This part joins a robot's elbow to its wrist and lets a 38 mm drive tube turn inside it. Distances run from its elbow-side seating face. There, a 5.6 mm spacer ring with a 111 mm bore lies against the elbow, which has a 110 mm bore 9 mm deep, twelve M8 threads on 133 mm and a 6 mm pin at radius 66. The wrist seats at 591.4 mm, with a 76 mm bore 9 mm deep, eight M6 threads on 120 mm and a 6 mm pin at radius 58; behind that bore it is 70 mm wide. Seen from the elbow, the elbow's pin is at the bottom and the wrist's at the right, each midway between two threads. The tube's 35 × 47 × 7 mm bearing begins at 594.4 mm, and a 45 × 55 × 6 mm seal ends at 611.4 mm. The elbow end carries about 800 N m steadily and 2,940 N m at peaks. Every kilogram loads the elbow drive. Hosed; 300 a year.

Mass counts against the elbow drive, so this is a hollow aluminium tube; iron would weigh 2.6 times as much. It is sand-cast in A356 round a core, then turned on its outside and seats.

The tube tapers from 117 to 100 mm as the bending moment falls, with walls of about 10 mm. At the elbow end its section modulus is 86,000 mm³, giving 9 MPa steadily and 34 MPa at the peak. The 117 mm also leaves 1.5 mm beside the M8 heads, which bear on the back of a flange 24.4 mm thick.

The elbow spigot is 109.9 mm and long enough to pass the spacer and enter the bore by 8 mm. Its 0.05 mm of play all round would let hose water that has passed the spacer creep into the elbow, so both faces of the spacer get an unbroken ring of anaerobic flange sealant as the joint is closed. The ring lies inside the bolt holes, on about 6 mm of face, so it also stops water that comes in past the screws. The faces still meet metal on metal, and the spacer keeps its 5.6 mm. Whoever opens this joint must clean the faces and seal them anew. The wrist spigot is 75.96 mm, with an O-ring groove. It and the 65 mm nose beyond it hold bearing, retaining ring and seal, and the nose fits inside the wrist's neck.

The part in FreeCAD (millimetres):

```python
"""Forearm. x runs from the elbow's axis to the wrist, z is up; the elbow-side seating face, the brief's datum, is at x = 183.6."""

import FreeCAD as App
import Part
from FreeCAD import Vector
from math import cos, radians, sin, tan

CLEARANCE = {6: 6.6, 8: 9}  # ISO 273
PLAY = 0.04  # the wrist spigot is this much under its bore, the elbow spigot 2.5 times as much
SNUG = 0.01  # a seat for a bearing is this much under its size
EDGE_BREAK = 0.4  # on the cut edges that a hand meets
ALONG_X = Vector(1, 0, 0)


def circle_of(count, diameter, start=0):
    angles = [radians(start + 360 * k / count) for k in range(count)]
    return [(diameter / 2 * cos(a), diameter / 2 * sin(a)) for a in angles]


def turned(profile):
    """Revolves corners (radius, level) or (radius, level, fillet) about the x axis."""
    points = [Vector(c[1], c[0], 0) for c in profile]
    runs = []
    for k, (corner, point) in enumerate(zip(profile, points)):
        if len(corner) > 2:
            radius = corner[2]
            come = (point - points[k - 1]).normalize()
            go = (points[(k + 1) % len(points)] - point).normalize()
            inward = (go - come).normalize()
            bend = come.getAngle(go)
            leg = radius * tan(bend / 2)
            runs.append([point - come * leg, point + inward * (radius / cos(bend / 2) - radius), point + go * leg])
        else:
            runs.append([point])
    edges = []
    for run, after in zip(runs, runs[1:] + runs[:1]):
        if len(run) == 3:
            edges.append(Part.Arc(*run).toShape())
        edges.append(Part.LineSegment(run[-1], after[0]).toShape())
    return Part.Face(Part.Wire(edges)).revolve(Vector(0, 0, 0), ALONG_X, 360)


def bore(d, mouth, floor, lead=0.5):
    """A round seat with a lead-in chamfer at its mouth, which faces the wrist."""
    r = d / 2
    rim = [(r + lead, mouth), (r, mouth - lead)] if lead else [(r, mouth)]
    return turned([(0, floor), (r, floor), *reversed(rim), (0, mouth)])


def holes(spots, d, mouth, floor):
    """A pattern of holes along x, at spots (y, z)."""
    return [Part.makeCylinder(d / 2, abs(floor - mouth), Vector(min(mouth, floor), y, z), ALONG_X) for y, z in spots]


FOREARM = 950
NOSE_X = 178
SHIM_T = 5.6  # the spacer; flange sealant on both its faces, inside the bolt holes, keeps hose water out of the elbow
ROOT_X, ROOT_FLANGE_X, TIP_FLANGE_X, TIP_X = NOSE_X + SHIM_T, 208, 759, 775
CROSS_X = -102  # where the drive turns sideways in the wrist, from the wrist's axis at x = 950
ROOT_SEAT_D, NECK_SEAT_D = 110, 76
APEX_X = FOREARM + CROSS_X
NOSE_SEAL_X, TUBE_FRONT_X, TUBE_FLOOR_X = APEX_X - 53, APEX_X - 59, APEX_X - 70
ROOT_SPIGOT, TIP_SPIGOT = (ROOT_SEAT_D - 2.5 * PLAY) / 2, (NECK_SEAT_D - PLAY) / 2
ROOT_FLANGE_D, TIP_FLANGE_D = 148, 136
FOREARM_ROOT = [
    (ROOT_SPIGOT - 1, NOSE_X - 8),
    (ROOT_SPIGOT, NOSE_X - 7),
    (ROOT_SPIGOT, ROOT_X),
    (ROOT_FLANGE_D / 2 - EDGE_BREAK, ROOT_X),
    (ROOT_FLANGE_D / 2, ROOT_X + EDGE_BREAK),
    (ROOT_FLANGE_D / 2, ROOT_FLANGE_X - EDGE_BREAK),
    (ROOT_FLANGE_D / 2 - EDGE_BREAK, ROOT_FLANGE_X),
    (58.5, ROOT_FLANGE_X),
]
FOREARM_TIP = [
    (50, TIP_FLANGE_X),
    (TIP_FLANGE_D / 2 - EDGE_BREAK, TIP_FLANGE_X),
    (TIP_FLANGE_D / 2, TIP_FLANGE_X + EDGE_BREAK),
    (TIP_FLANGE_D / 2, TIP_X - EDGE_BREAK),
    (TIP_FLANGE_D / 2 - EDGE_BREAK, TIP_X),
    (TIP_SPIGOT, TIP_X),
    (TIP_SPIGOT, TIP_X + 7),
    (TIP_SPIGOT - 1, TIP_X + 8),
    (32.5, TIP_X + 8),
    (32.5, NOSE_SEAL_X - 1),
    (31.5, NOSE_SEAL_X),
]
FOREARM_ROOM = [
    (0, NOSE_X - 9),
    (48, NOSE_X - 9),
    (48, ROOT_FLANGE_X),
    (40, TIP_FLANGE_X - 14, 12),
    (20, TIP_X - 6),
    (20, NOSE_SEAL_X + 1),
    (0, NOSE_SEAL_X + 1),
]

forearm = turned([(0, FOREARM_ROOT[0][1]), *FOREARM_ROOT, *FOREARM_TIP, (0, FOREARM_TIP[-1][1])])
forearm = forearm.cut(turned(FOREARM_ROOM))

NOSE_SEAL_SEAT = bore(55, NOSE_SEAL_X, TUBE_FRONT_X)
TUBE_FRONT_SEAT = bore(47 - SNUG, TUBE_FRONT_X, TUBE_FLOOR_X)
# the groove of a retaining ring 1.75 thick, against a bearing 7 wide
NOSE_GROOVE = bore(49.5, TUBE_FLOOR_X + 7 + 1.75 + 0.1, TUBE_FLOOR_X + 7, 0)
NOSE_WAY = bore(43, TUBE_FLOOR_X, TIP_X - 10, 0)

# a groove round the spigot, in which the bore squeezes an O-ring of 2 cord by a fifth
width, depth, level = 2.7, 1.6, TIP_X + 4
TIP_GROOVE = turned([
    (NECK_SEAT_D / 2 - depth, level - width / 2),
    (NECK_SEAT_D / 2 + 0.5, level - width / 2),
    (NECK_SEAT_D / 2 + 0.5, level + width / 2),
    (NECK_SEAT_D / 2 - depth, level + width / 2),
])

ROOT_HOLES = [
    *holes(circle_of(12, 133, 15), CLEARANCE[8], ROOT_X, ROOT_FLANGE_X),
    *holes([(0, -66)], 6, ROOT_X, (NOSE_X + ROOT_X) / 2 + 24 / 2 + 1),
]
TIP_HOLES = [
    *holes(circle_of(8, 120, 22.5), CLEARANCE[6], TIP_X, TIP_FLANGE_X),
    *holes([(-58, 0)], 6, TIP_X, TIP_X - 9),
]

for tool in [NOSE_SEAL_SEAT, TUBE_FRONT_SEAT, NOSE_GROOVE, NOSE_WAY, TIP_GROOVE, *ROOT_HOLES, *TIP_HOLES]:
    forearm = forearm.cut(tool)

result = forearm.removeSplitter()
Part.show(result)
```
